- The push-button shaft that locks a prosthetic thumb's upper joint in steps and frees it when pressed. Ten a year.
- Datum: the housing's outer face, z inward.
- Housing: internal teeth at z 2 to 3.3 (module 0.7, 28 teeth, tips at 18.5 mm), a 21.5 mm bore behind them, a stop face at z 5 and a 13.5 mm bearing bore to z 6.5.
- Its outer wall is open to 7.3 mm radius; beyond that, only for a toothed sector of 118° and its swing. As drawn, the sector's middle lies 135° from x toward y, a gap between the housing's teeth lies on x, and the window's sides run along x and y.
- Thumb: a steel plate with a 10 mm square window, z 6.7 to 9.7, which must stay engaged.
- Bores of 5 mm carry the shaft to the far face at z 26; up to 3 mm may stand out there.
- A return spring, 7.2 mm outside, pushes outward from z 9.2.
- Button cap: M4 stud, 6 mm long, seated at z −4.
- Torque: 1.5 N m.

Everything lies on one axis, so it is turned from 303 bar, then hobbed and milled. This grade cuts freely, which helps with fine teeth.

The toothed ring is 21 mm across. A neck of 17.4 mm parts its teeth into two rows. At rest, the inner row fills the housing's teeth over 1.3 mm. Pushed 1.7 mm, it reaches the stop, and the neck lies at the housing's teeth with 0.3 mm to spare on each side, so the thumb turns.

Only ten teeth are kept, to suit the housing's opening. The torque puts 1,500 / 9.8 = 153 N on them at the pitch circle, 0.875 mm above a root 1.21 mm thick. One tooth alone would not hold that: it sees 6 × 153 × 0.875 / (1.3 × 1.21²) ≈ 420 MPa in bending, and annealed 303 yields at about 240 MPa. But all ten mesh at once, as in a spline, and three that share the load see 140 MPa each. Blue the teeth in the housing, and see that at least three bear.

A 9.96 mm square from z 3.3 to 9.2 drives the thumb's plate, with at least 2.5 mm engaged. Its corners are turned to 13.45 mm and run in the bearing bore. Its end is the spring's seat.

The 4.96 mm shaft ends 1.3 mm outside the far face, at z 27.3. A groove there takes a clip, which holds the spindle against the spring. Pressed, the shaft stands out 1.3 + 1.7 = 3 mm, all that is allowed; with 2 mm outside at rest, it would stand out 3.7 mm, 0.7 mm too much. The 0.65 mm shoulder that this leaves beyond the groove is enough for the spring's few newtons.

The model, in CadQuery:

```python
"""Upper spindle."""

import math
import cadquery as cq

CHAMFER = 0.3
MODULE, TEETH, BACKLASH, RING_OUT = 0.7, 28, 0.06, 4
STEP, RING_D = 360 / TEETH, MODULE * (TEETH + 2)
COLLAR_T = 5
FORK_W = 26
FAN_MIDDLE, FAN_HALF, FAN_CORE = 135, 59, 7  # the toothed sector's middle and half its angle, degrees; the core's radius
SOCKET_T = 4
SOCKET_LAND = 1.3
SPIGOT_L = 1
SOCKET_AT, PUSH = COLLAR_T + SPIGOT_L - SOCKET_T, SOCKET_T - SOCKET_LAND - SPIGOT_L
RING_IN, RING_GAP, NECK_D = COLLAR_T - PUSH, SOCKET_AT - 0.1, 17.4
CAP_D = 22
STUD_D = 4
STUD_PITCH = 0.7
STUD_TAP = 7
STUD_DRILL = 8.5
SQUARE = 9.96
SQUARE_D = 13.45
SQUARE_TO = 9.2
SHAFT_D = 4.96
CLIP_D = 3.2
CLIP_GROOVE = 0.65
SHAFT_END = 1.3  # outside the far face at rest; pressed, it stands out by PUSH more
CENTRE_D = 2
CHAMBER_D = 14
UPPER_TOP = FORK_W + SHAFT_END


def polar(r, angle):
    return r * math.cos(math.radians(angle)), r * math.sin(math.radians(angle))


def countersink(z, d):
    """90 degrees, d across at the face."""
    depth = d / 2 - 0.05
    return cq.Workplane(obj=cq.Solid.makeCone(d / 2, d / 2 - depth, depth, cq.Vector(0, 0, z), cq.Vector(0, 0, -1)))


def ring(d, bore, z0, z1):
    return cq.Workplane("XY", origin=(0, 0, z0)).circle(d / 2).circle(bore / 2).extrude(z1 - z0)


def ring_outline(thickness, root, crest):
    """Involute teeth, that thick on the pitch circle; a tooth points along +X."""
    pitch = MODULE * TEETH / 2

    def involute(r):
        a = math.acos(min(pitch * math.cos(math.radians(20)) / r, 1))
        return math.tan(a) - a

    def half(r):
        return math.degrees(thickness / 2 / pitch + involute(pitch) - involute(r))

    radii = root, (root + crest) / 2, crest
    teeth = cq.Workplane("XY", origin=(0, 0, -RING_OUT)).moveTo(*polar(root, -half(root)))
    for k in range(TEETH):
        rising, falling = [[polar(r, k * STEP + side * half(r)) for r in radii] for side in (-1, 1)]
        teeth = (
            teeth.threePointArc(rising[1], rising[2])
            .threePointArc(polar(crest, k * STEP), falling[2])
            .threePointArc(falling[1], falling[0])
            .threePointArc(polar(root, (k + 0.5) * STEP), polar(root, (k + 1) * STEP - half(root)))
        )
    return teeth.close()


def fan_outline():
    """What stays of the upper ring: its core, and two flanks that run out to the first and the last tooth."""
    lean = FAN_HALF + math.degrees(math.acos(FAN_CORE / (RING_D / 2)))
    angles = [FAN_MIDDLE - lean, FAN_MIDDLE + lean]
    touch = [polar(FAN_CORE, angle) for angle in angles]
    far = []
    for (x, y), angle, side in zip(touch, angles, (-1, 1)):
        dx, dy = polar(RING_D, angle - side * 90)
        far.append((x + dx, y + dy))
    return (
        cq.Workplane("XY")
        .moveTo(*touch[0])
        .lineTo(*far[0])
        .lineTo(*polar(RING_D, FAN_MIDDLE))
        .lineTo(*far[1])
        .lineTo(*touch[1])
        .threePointArc(polar(FAN_CORE, FAN_MIDDLE + 180), touch[0])
        .close()
    )


def spindle(top):
    """Toothed ring with a neck between its two rows, square and shaft."""
    teeth = ring_outline(math.pi * MODULE / 2 - BACKLASH, RING_D / 2 - 2.25 * MODULE, RING_D / 2)
    shaft = cq.Workplane("XY").circle(SHAFT_D / 2).extrude(top).edges(">Z").chamfer(CHAMFER)
    square = (
        cq.Workplane("XY", origin=(0, 0, RING_IN))
        .rect(SQUARE, SQUARE)
        .extrude(SQUARE_TO - RING_IN)
        .intersect(cq.Workplane("XY").circle(SQUARE_D / 2).extrude(SQUARE_TO))
    )
    stud = cq.Workplane("XY", origin=(0, 0, -RING_OUT))
    return (
        teeth.extrude(RING_OUT + RING_IN)
        .cut(ring(CAP_D, NECK_D, 0, RING_GAP))
        .intersect(fan_outline().extrude(RING_D, both=True))
        .union(shaft)
        .cut(countersink(top, CENTRE_D))
        .union(square)
        .cut(stud.circle(STUD_D / 2).extrude(STUD_TAP))
        .cut(stud.circle((STUD_D - STUD_PITCH) / 2).extrude(STUD_DRILL))
    )


lock = spindle(UPPER_TOP)
lock = lock.cut(ring(CHAMBER_D, CLIP_D, FORK_W, FORK_W + CLIP_GROOVE))  # for a DIN 6799 clip

result = lock
```
